- The turning part of a holding brake: six springs clamp it with 137 N between a fixed plate and an armature, and it must then hold 1.27 N m. Its work is to hold a standing shaft, but a power cut or the drive's stop circuit can drop it on a moving one.
- Datum: the fixed plate's friction face, z = 0, rearward positive. The armature lies at z = 3 and backs off by 0.2.
- Plate: 2.4 thick, open in the middle to 29.6 mm.
- Hub on the shaft: an 18 mm square with R3 corners, from z = −4.8 to 2.2, chamfered 0.6 at both ends. The disc must slide on it and be pushed over it blind.
- Three fixed posts stand round the disc and leave it a circle of 40.2 mm.
- Dry, up to 105 °C; 30,000 a year.

Torque comes from friction times radius, so the bands go as far out as the posts allow: 39 mm outside, 0.6 clear, and 33 inside. With a compound that gives at least 0.35, two faces hold 2 × 137 × 0.35 × 0.018 = 1.7 N m. The disc is compression-moulded in one piece from a phenolic friction compound. Inside the bands both faces lie 0.3 lower, so only the bands touch. A stop from speed wears them, and widens the 0.2 gap across which the brake's coil must pull the armature; how many such stops they bear is still to be tested, with the load's inertia on the shaft.

A 3 mm disc alone would have little grip on the hub. A 28 mm boss therefore reaches 3.2 forward through the plate's opening, with 0.8 to spare, and brings full contact to about 4 mm of flat.

The square is broached to 18.08. That play lets the disc float free of both faces, at the cost of nearly a degree of backlash. Its corners are R2.5, sharper than the hub's, so only flats bear and no corner is wedged open. A 0.6 lead-in at 45° guides it on to the hub.

The model, in build123d:

```python
"""Friction disc."""

import math
from build123d import *

DRAFT = 1.5
FLOOR_R = 0.8
DISC_D = 39
DISC_T = 3
DISC_BAND_ID = 33
DISC_RELIEF = 0.3
DISC_BOSS_D, DISC_BOSS_L = 28, 3.2  # it passes through the plate, and takes the hub's torque over 4 mm
HUB_AF = 18
HUB_PLAY = 0.08
HUB_LEAD_IN = 0.6
SQUARE_R = 2.5
SQUARE_AF = HUB_AF + HUB_PLAY


def lean(height, angle):
    return height * math.tan(math.radians(angle))


def turned(points):
    """The solid that a (radius, z) outline sweeps about Z; a third number rounds that corner."""
    with BuildPart() as solid:
        with BuildSketch(Plane.XZ) as outline:
            Polygon(*[point[:2] for point in points], align=None)
            for r, z, radius in (point for point in points if len(point) == 3):
                fillet(outline.vertices().sort_by_distance((r, z, 0))[0], radius)
        revolve(axis=Axis.Z)
    return solid.part


def drafted(amount, angle, mode=Mode.ADD, end_r=0):
    """Extrudes the last sketch along Z, with walls that lean in by the draft angle and a rounded far end."""
    way = 1 if amount > 0 else -1
    for prism in extrude(amount=amount, mode=Mode.PRIVATE).solids():
        faces = prism.faces().sort_by(Axis.Z)[::way]
        tapered = prism.draft(faces[1:-1], Plane(faces[0].center(), z_dir=(0, 0, way)), angle)
        add(tapered.fillet(end_r, tapered.faces().sort_by(Axis.Z)[::way][-1].edges()) if end_r else tapered, mode=mode)


def disc_moulding(stock):
    """The disc without its square, with stock on both friction bands."""
    a, b, boss = DISC_BAND_ID / 2, DISC_D / 2, DISC_BOSS_D / 2
    return turned([(0, -DISC_BOSS_L), (boss - lean(DISC_BOSS_L + DISC_RELIEF, DRAFT), -DISC_BOSS_L), (boss, DISC_RELIEF, FLOOR_R), (a - DISC_RELIEF, DISC_RELIEF), (a + stock, -stock), (b, -stock),
                   (b, DISC_T + stock), (a + stock, DISC_T + stock), (a - DISC_RELIEF, DISC_T - DISC_RELIEF), (0, DISC_T - DISC_RELIEF)])


def square_lead_in():
    with BuildPart() as funnel:
        with BuildSketch(Plane.XY.offset(-DISC_BOSS_L)):
            RectangleRounded(SQUARE_AF + 2 * HUB_LEAD_IN, SQUARE_AF + 2 * HUB_LEAD_IN, SQUARE_R + HUB_LEAD_IN)
        drafted(2 * HUB_LEAD_IN, 45)
    return funnel.part


with BuildPart() as disc:
    add(disc_moulding(0))
    with BuildSketch():
        RectangleRounded(SQUARE_AF, SQUARE_AF, SQUARE_R)
    extrude(amount=DISC_T + DISC_BOSS_L, both=True, mode=Mode.SUBTRACT)
    add(square_lead_in(), mode=Mode.SUBTRACT)

result = disc.part
```
